After punching down eight wires, the installer presses a cover onto the jack by hand. It keeps the wires down in their slots and stays on by itself. One per jack, 1,000,000 a year, V-0.

Datum: tower tops, centre of the terminal area; x across, y along the cable; mm.

- Two rows of towers span x 3.4 to 7.5 on each side. Between them lies the cable, which may stand up to 2.7 above the towers.
- Wire slots run across the towers at y ±3.4 and ±5.8. They are 0.75 wide at their floor, at z -4.4. Insulation is 0.9 to 1.2.
- A metal fork 0.5 thick crosses each slot, its tip at z -1.6: at x ±4.75 for the inner slots, ±5.7 for the outer.
- Between y -1.5 and 1.5 each row narrows to a web at x 5.4 to 6.55, as high as the towers.
- Round pips on the webs, 0.9 in diameter, reach out to x ±7.4 at y 0, z -1.8. Below them there is room to z -6.
- A wall stands at y -8.1. Jacks sit at 19 pitch.

Each slot gets a blade 0.65 thick that reaches down to 3.3, which leaves 1.1 for the wire. A gap of 0.8 in each blade straddles the fork, so the wire is held on both sides of the joint. PA6 V0 fills such thin blades and lets the snaps bend.

An arch 6.8 wide and 2.7 high clears the cable. Skirts 0.9 thick run down outside the towers and centre the cap; it ends up 16.8 wide.

In the middle of each skirt, two slits free a finger 3.4 wide. They run on through the roof into the arch's wall, so the finger bends over a longer path than the skirt alone. Its barb catches 0.35 under the pip and slopes both ways, so the cap can be pulled off again. A window in the roof above each barb lets the mould form it without a slide.

CAD program (CadQuery, mm):

```python
"""Stuffer cap. z = 0 lies on the towers. A blade in each slot holds the wire down, and two sprung fingers click under the pips."""

import math
import cadquery as cq

DRAFT = 0.5
WALL = 1.0
EDGE_R = 0.25
PLAY = 0.05
CLEAR = 0.2  # between two pieces; half of it a side where one is centred in the other
SIDES = (-1, 1)
WIDTH = 16.8
TOWER_TOP = 17.7
TOWER_XS = (3.4, 7.5)
ROW_Y = 21.6
PAIR_PITCH = 9.2
SLOT_PITCH = 2.4
PAIR_YS = [ROW_Y + side * PAIR_PITCH / 2 for side in SIDES]
SLOT_YS = [y + side * SLOT_PITCH / 2 for y in PAIR_YS for side in SIDES]
WEB_XS = (5.4, 6.55)
PIP_X = 7.4
BOARD_Z = 5.8
BOARD_T = 1.0
BOARD_TOP = BOARD_Z + BOARD_T
IDC_H = 9.3
IDC_INNER_X, IDC_OUTER_X = 4.75, 5.7
ROW_AT = list(zip((IDC_OUTER_X, IDC_INNER_X, IDC_INNER_X, IDC_OUTER_X), SLOT_YS))
ROWS = {-1: (8, 7, 6, 3), 1: (1, 2, 5, 4)}  # pins from the front
IDC_AT = {pin: (side * x, y) for side, pins in ROWS.items() for pin, (x, y) in zip(pins, ROW_AT)}
CAP_L, CAP_T, CAP_SKIRT_X, CAP_SKIRT_H = 15.4, 1.1, 7.5, 3.3
ARCH_H, ARCH_R = 2.7, 1.4  # the cable's channel is 6.8 wide and 9 high under the cap
BLADE_T, FORK_GAP = 0.65, 0.8
FINGER_W, FINGER_H, FINGER_ROOT_X, FINGER_SLIT = 3.4, 4.6, 3.0, 0.6
CAP_BARB = 0.35
CAP_BARB_W = 1.0
CAP_CREST_Z = -2.4
CAP_RELEASE = 50


def cap_windows():
    """The windows over the cap's two barbs."""
    x0, x1 = WEB_XS[1], CAP_SKIRT_X + PLAY
    return (
        cq.Workplane("XY", origin=(0, 0, CAP_CREST_Z))
        .pushPoints([(side * (x0 + x1) / 2, 0) for side in SIDES])
        .rect(x1 - x0, CAP_BARB_W)
        .extrude(CAP_T - CAP_CREST_Z)
    )


def cap_arch(wall=0):
    """The room for the cable above the towers, or with a wall the hood round it."""
    return (
        cq.Workplane("XY")
        .box(2 * (TOWER_XS[0] + wall), CAP_L, ARCH_H + wall, centered=(True, True, False))
        .edges("|Y and >Z")
        .fillet(ARCH_R + wall)
    )


skirt_t, skirt_x = WIDTH / 2 - CAP_SKIRT_X, (WIDTH / 2 + CAP_SKIRT_X) / 2
cap = (
    cq.Workplane("XY")
    .box(WIDTH, CAP_L, CAP_T, centered=(True, True, False))
    .edges("|Y and >Z")
    .fillet(EDGE_R)
    .union(cap_arch(CAP_T))
    .cut(cap_arch())
)

# Skirts that centre it on the towers, and blades that straddle the forks
skirts = (
    cq.Workplane("XY")
    .pushPoints([(side * skirt_x, 0) for side in SIDES])
    .rect(skirt_t, CAP_L)
    .extrude(-CAP_SKIRT_H, taper=DRAFT)
)
blades = (
    cq.Workplane("XY")
    .pushPoints([(side * (TOWER_XS[0] + skirt_x) / 2, y - ROW_Y) for side in SIDES for y in SLOT_YS])
    .rect(skirt_x - TOWER_XS[0], BLADE_T)
    .extrude(-CAP_SKIRT_H, taper=DRAFT)
)
forks = (
    cq.Workplane("XY", origin=(0, 0, -CAP_SKIRT_H))
    .pushPoints([(x, y - ROW_Y) for x, y in IDC_AT.values()])
    .rect(FORK_GAP, WALL)
    .extrude(BOARD_TOP + IDC_H + CLEAR - TOWER_TOP + CAP_SKIRT_H, taper=DRAFT)
)
cap = cap.union(skirts).union(blades).cut(forks)

# Fingers, each freed by two slits, with a barb that slopes both ways
fingers = (
    cq.Workplane("XY")
    .pushPoints([(side * skirt_x, 0) for side in SIDES])
    .rect(skirt_t, FINGER_W + FINGER_SLIT)
    .extrude(-FINGER_H, taper=DRAFT)
)
slits = (
    cq.Workplane("XY")
    .rarray(WIDTH + 2 * FINGER_ROOT_X, FINGER_W + FINGER_SLIT, 2, 2)
    .slot2D(WIDTH, FINGER_SLIT)
    .extrude(FINGER_H, both=True)
)
root, crest = CAP_SKIRT_X + PLAY, PIP_X - CAP_BARB
barb = (
    cq.Workplane("XZ")
    .polyline([
        (root, CAP_CREST_Z + (root - crest) / math.tan(math.radians(CAP_RELEASE))),
        (crest, CAP_CREST_Z),
        (crest, CAP_CREST_Z - EDGE_R),
        (root, -FINGER_H),
    ])
    .close()
    .extrude(CAP_BARB_W / 2, both=True)
)
cap = cap.union(fingers).cut(slits).cut(cap_windows()).union(barb).union(barb.mirror("YZ"))

result = cap
```
